Please design the bar that ties the two foot legs of an aluminium sun lounger together.

The legs are round 6061 tubes, 25 mm in diameter, welded into the frame above. Take the middle of the bar as datum, 209 mm above the floor. There the leg axes lie 257.7 mm to each side. The legs rake 27 degrees forward, and in their common plane each spreads 1.8 degrees outward toward the floor.

Under the seat test each leg can carry 800 N, with feet that may grip or slide, so the bar has to stop the legs from folding in or out. Loungers are stacked at 86 mm pitch, which leaves 39 mm square to the legs' plane for bar and clearance together. It lives outdoors and is hosed down; water must not stay inside. 20,000 a year.

Legs that try to fold in or out bend the bar in their own plane, so its depth belongs along the legs. I use flat 6061 tube, 40 x 16 x 2 mm, with the 40 mm side that way. Its section modulus there is about 1,740 mm³, against 1,020 for a round 25 x 3 tube of about the same weight. It also gives a joint 40 mm long on each leg. Being 16 mm thick, it leaves 23 mm of the stacking room free.

The bar is straight, so it is only sawn, coped and drilled. Each end has a cope of 12.5 mm radius, tilted 1.8 degrees to follow its leg, which lets the weld run right round. It is welded soft, in T4, and aged with the frame.

A 3 mm hole in the lower edge, midway between the legs, vents the closed tube during welding and lets water out afterwards. The bar leans with the legs, so a hole in the middle of the 16 mm edge would leave about 2 ml in the lower corner. I therefore set it 4 mm toward the rear, where it opens the lowest line of the bore, 4.9 mm off the middle.

The part in OpenSCAD (millimetres):

```openscad
// Foot bar. The origin is its middle; Z runs up the legs' plane, 27 degrees off the vertical, and +Y points to the rear.

$fn = 96;

SIDES = [-1, 1];
VENT = 3;
VENT_Y = 4;  // toward the rear, so that the hole opens the lowest line of the leaning bore
TUBE_D = 25;
TUBE_X = 254;
TUBE_Z = 316;
LEG_RAKE = 27;
LEG_SPLAY = 2;
FLAT_W = 40;
FLAT_T = 16;
FLAT_R = 4;
FLAT_WALL = 2;
FOOT_BAR_Z = 209;
leg_tilt = acos(cos(LEG_RAKE) * cos(LEG_SPLAY));
FOOT_BAR_DOWN = (TUBE_Z - FOOT_BAR_Z) / cos(leg_tilt);
FOOT_BAR_HALF = TUBE_X + FOOT_BAR_DOWN * cos(LEG_RAKE) * sin(LEG_SPLAY);
FOOT_BAR_SKEW = asin(cos(LEG_RAKE) * sin(LEG_SPLAY));
FLAT_BORE = [FLAT_T - 2 * FLAT_WALL, FLAT_W - 2 * FLAT_WALL, FLAT_R - FLAT_WALL];
eps = 0.01;

module flat_bar(thickness, width, radius, length = 2 * FOOT_BAR_HALF) {
    rotate([90, 0, 90])
        linear_extrude(height = length, center = true)
            offset(r = radius)
                offset(delta = -radius)
                    square([thickness, width], center = true);
}

difference() {
    flat_bar(FLAT_T, FLAT_W, FLAT_R);
    flat_bar(FLAT_BORE[0], FLAT_BORE[1], FLAT_BORE[2], 2 * (FOOT_BAR_HALF + eps));

    // copes for the legs
    for (s = SIDES)
        translate([s * FOOT_BAR_HALF, 0, 0])
            rotate([0, -s * FOOT_BAR_SKEW, 0])
                cylinder(d = TUBE_D, h = 2 * FLAT_W, center = true);

    // vent
    translate([0, VENT_Y, -FLAT_W / 2])
        cylinder(d = VENT, h = 4 * FLAT_WALL, center = true);
}
```
